Two ball bearings on one shaft are clamped end to end by a screw that pulls with 1 kN. Your part carries that force from one inner ring to the other, so that it never crosses the balls.

From the lower bearing's upper face as datum, the upper bearing's lower face stands at 12.5 mm. That distance also sets the height of a preload spring at 39 N/mm, so it has to be held closely. The inner rings are 8.9 mm across below and 8.2 mm above; nothing else on the bearings may be touched. The shaft measures 5.99 mm. Between 10.5 and 11.7 mm the part passes a fixed lip of 8.5 mm bore while turning at 10,600 rpm.

This goes into a drone motor that gets damp inside. Make 3,000 a year.

A plain sleeve does the job. It is turned and drilled from 303 stainless, which cuts cleanly and needs no coating in the damp.

The outside is 7.7 mm. That stays within both inner rings and clears the fixed lip by 0.4 mm. The bore is 6.1 mm, so the sleeve slides freely over the shaft and is not asked to centre anything. Chamfers of 0.2 mm at both ends of the bore help the shaft in.

They leave end faces from 6.5 to 7.7 mm across, or 13.4 mm². At 1 kN that is 75 MPa, well within the steel.

The length is 12.5 mm, with the end face held to 0.02 mm. At 39 N/mm an error of that size moves the preload by less than 1 N. The ends are faced parallel, since a skewed end would tilt the inner rings.

CAD program (CadQuery, mm):

```python
"""Bearing spacer."""

import cadquery as cq

EDGE = 0.2  # broken edges
BEARING_W = 5.0
LOWER_BEARING_Z = 0.5
COLUMN_TOP = 23.0
RIB_Z = LOWER_BEARING_Z + BEARING_W
UPPER_BEARING_Z = COLUMN_TOP - BEARING_W
SPACER_D, SPACER_BORE, SPACER_LENGTH = 7.7, 6.1, UPPER_BEARING_Z - RIB_Z  # between the inner rings, so that the screw doesn't load the balls

spacer = (
    cq.Workplane("XY")
    .circle(SPACER_D / 2)
    .circle(SPACER_BORE / 2)
    .extrude(SPACER_LENGTH)
    .edges(cq.selectors.RadiusNthSelector(0))
    .chamfer(EDGE)
)

result = spacer
```
